A robot's wrist pitches on a 15 mm shaft driven by a worm wheel, and one of these closes each side of the gear housing and holds a shaft bearing, 6002 (15 × 32 × 9 mm). Measured from the wheel's mid-plane, the wheel's hub ends at 9 mm and meets the bearing's inner ring. The wheel's rim, 58 mm in diameter, ends at 7 mm, and the housing's face is at 17 mm. The housing has a 59 mm bore and a 76 mm round face. A moving cheek passes at 21 mm. The worm's 25 mm bore runs across the housing 36 mm from the shaft, on the 0° side. A bearing takes up to about 1,870 N radially, and the worm pushes the shaft sideways with up to 650 N. It works outdoors. Sixty a year are needed.

Bearing seat and locating spigot must be concentric, so the cover is turned and bored from 6061-T6 bar. The 58.95 mm spigot enters the housing's bore by 3 mm and carries the radial load; the screws only hold the cover on.

The bearing sits from 9 to 18 mm, right against the wheel's hub, in a 40 mm boss that stays 2 mm clear of the rim. A 2 mm lip with a 24 mm hole stops the outer ring, so the 650 N side thrust goes into the cover and its screws, mostly the two opposite ones, 325 N each.

The flange is 76 mm across and 3 mm thick. It ends at 20 mm, 1 mm short of the cheek, so the M3 screws are countersunk. There are three, at 90°, 180° and 270° on a 67 mm circle. A fourth at 0° would run into the worm's bore.

CAD program (build123d, mm):

```python
"""Pitch cover."""

from math import cos, radians, sin, tan
from build123d import *

DOWN = (Align.CENTER, Align.CENTER, Align.MAX)
CLEAR = {3: 3.4, 4: 4.5, 5: 5.5, 6: 6.6, 8: 9, 10: 11}
BEARINGS = {6205: (25, 52, 15), 6002: (15, 32, 9), 6006: (30, 55, 13), 6906: (30, 47, 9), 6802: (15, 24, 5), 7902: (15, 28, 7), 708: (8, 22, 7)}
PITCH_HUB = 18
PITCH_HALF = 17
PITCH_R = 38
PITCH_BORE = 59
COVER_T, COVER_PCD, COVER_SCREWS = 3, 67, (90, 180, 270)


def polar(r, angle):
    return r * cos(radians(angle)), r * sin(radians(angle))


def bearing_seat(size):
    """Bore, to N7, and width for a ball bearing's outer ring."""
    _, d, width = BEARINGS[size]
    return d - (0.02 if d > 30 else 0.01), width


def outline(*points):
    """A polygon of (x, y) corners, or (x, y, radius) where they are rounded."""
    ring, rounds = [Vector(p[0], p[1]) for p in points], []
    for k, (p, at) in enumerate(zip(points, ring)):
        back, on = (ring[k - 1] - at).normalized(), (ring[(k + 1) % len(ring)] - at).normalized()
        half = radians(back.get_angle(on)) / 2
        rounds.append([at + back * (p[2] / tan(half)), at + (back + on).normalized() * (p[2] / sin(half) - p[2]), at + on * (p[2] / tan(half))] if len(p) == 3 else [at])
    with BuildSketch(mode=Mode.PRIVATE) as sketch:
        with BuildLine():
            for corner, following in zip(rounds, rounds[1:] + rounds[:1]):
                if len(corner) == 3:
                    ThreePointArc(*corner)
                Line(corner[-1], following[0])
        make_face()
    return sketch.sketch


def turned(*points):
    """The half section of a turned piece from (diameter, z) corners, or (diameter, z, chamfer)."""
    ring, path = [Vector(p[0] / 2, p[1]) for p in points], []
    for k, (p, at) in enumerate(zip(points, ring)):
        path += [at + (to - at).normalized() * p[2] for to in (ring[k - 1], ring[(k + 1) % len(ring)])] if len(p) == 3 else [at]
    return Plane.XZ * outline(*[(p.X, p.Y) for p in path])


def holes(d, depth, *places):
    """Holes that go down each place's z axis."""
    with Locations(*places):
        Cylinder(d / 2, depth, align=DOWN, mode=Mode.SUBTRACT)


def countersunk(d, depth, *places):
    """Clearance holes for ISO 10642 heads."""
    holes(CLEAR[d], depth, *places)
    with Locations(*places):
        Cone(d / 2, 1.12 * d, 0.62 * d, align=DOWN, mode=Mode.SUBTRACT)


(seat, width), face, inner = bearing_seat(6002), PITCH_HALF + COVER_T, PITCH_HUB / 2
with BuildPart() as cover:
    revolve(turned((seat, inner, 0.5), (40, inner, 0.5), (40, PITCH_HALF - 3), (PITCH_BORE - 0.05, PITCH_HALF - 3, 0.5), (PITCH_BORE - 0.05, PITCH_HALF), (2 * PITCH_R, PITCH_HALF),
                   (2 * PITCH_R, face, 0.4), (24, face), (24, inner + width), (seat, inner + width)), Axis.Z)
    countersunk(3, COVER_T, *[(*polar(COVER_PCD / 2, angle), face) for angle in COVER_SCREWS])

result = cover.part
```
